A worm drive turns a robot's tool beam, and its play shows at the tool's tip. This part holds one end of the worm in the housing and lets a fitter set the mesh; a like one sits at the other end.

- Housing: 20 mm bore with a flat face around its mouth. Its centre may lie up to 1 mm off the worm's axis.
- An M3 thread in that face, 25 mm from the bore's centre, within 6° of square to the mesh direction.
- Worm bearing: flanged, 6 × 17 × 6, flange 19 × 1.2, put in from outside.
- Centre distance varies by ±0.06 mm through tolerances; wear must be taken up too.
- Thrust 280 N, inward on the flange.
- Setting by hand, with the worm in place.
- Eight a year.

The mesh needs a tenth of a millimetre of fine travel, and an eccentric gives that without a slide. I mill the bush from 6061 and cut sleeve, ear and bearing seat in one set-up, so that the throw is true.

The 17 mm seat lies 0.6 mm off the centre of the 20 mm sleeve. The thinnest wall is still 0.9 mm, and the housing backs it. A slotted ear reaches the M3 screw and lets the bush turn 11° either way: 0.6 × sin 11° = 0.11 mm, nearly twice the tolerance, with the rest for wear.

The ear is 2 mm thick and lies on the housing's face. Thrust presses it home, so the screw only has to stop rotation. Shear around the sleeve is 280 / (π × 20 × 2) = 2.2 MPa. The sleeve is 8 mm long, longer than the bearing. The bush is anodised black.

The part in OpenSCAD (millimetres):

```openscad
// Eccentric bush.

$fn = 96;

eps = 0.01;

CLEAR_3 = 3.4;
LEAD = 0.3;  // chamfer on the sleeve's free end; the bearing seat has 0.2
PRESS = 0.01;  // interference of the bearing in its seat

F606 = [6, 17, 6, 19, 1.2];
ECCENTRIC_D = 20;
ECCENTRIC_L = 8;
THROW = 0.6;
EAR_D = 22;
EAR_T = 2;
EAR = [29, 17];
EAR_R = 3;
EAR_SLOT_R = 25;
EAR_SWING = 11;
WORM_SEAT = [THROW, 0, EAR_T];
BLEND = 6;

// A reamed through hole with a lead-in at both mouths.
module seat(d, depth, lead = LEAD) {
    r = d / 2;
    rotate_extrude()
        polygon([
            [0, eps], [0, -depth - eps],
            [r + lead + eps, -depth - eps], [r, -depth + lead],
            [r, -lead], [r + lead + eps, eps]
        ]);
}

module slot_arc(r, swing, d) {
    steps = 24;
    angles = [for (i = [0 : steps]) swing * (2 * i / steps - 1)];
    polygon(concat(
        [for (a = angles) (r + d / 2) * [cos(a), sin(a)]],
        [for (a = angles) (r - d / 2) * [cos(-a), sin(-a)]]
    ));
    for (a = [-swing, swing])
        rotate(a) translate([r, 0]) circle(d = d);
}

module ear() {
    difference() {
        offset(r = -BLEND) offset(delta = BLEND) {
            circle(d = EAR_D);
            translate([EAR_R, -EAR[1] / 2 + EAR_R])
                offset(r = EAR_R)
                    square([EAR[0] - 2 * EAR_R, EAR[1] - 2 * EAR_R]);
        }
        slot_arc(EAR_SLOT_R, EAR_SWING, CLEAR_3);
    }
}

module sleeve() {
    r = (ECCENTRIC_D - 0.02) / 2;
    rotate_extrude()
        polygon([
            [0, -ECCENTRIC_L], [r - LEAD, -ECCENTRIC_L],
            [r, -ECCENTRIC_L + LEAD], [r, EAR_T], [0, EAR_T]
        ]);
}

difference() {
    union() {
        linear_extrude(EAR_T) ear();
        sleeve();
    }
    translate(WORM_SEAT)
        seat(F606[1] - PRESS, EAR_T + ECCENTRIC_L, 0.2);
}
```
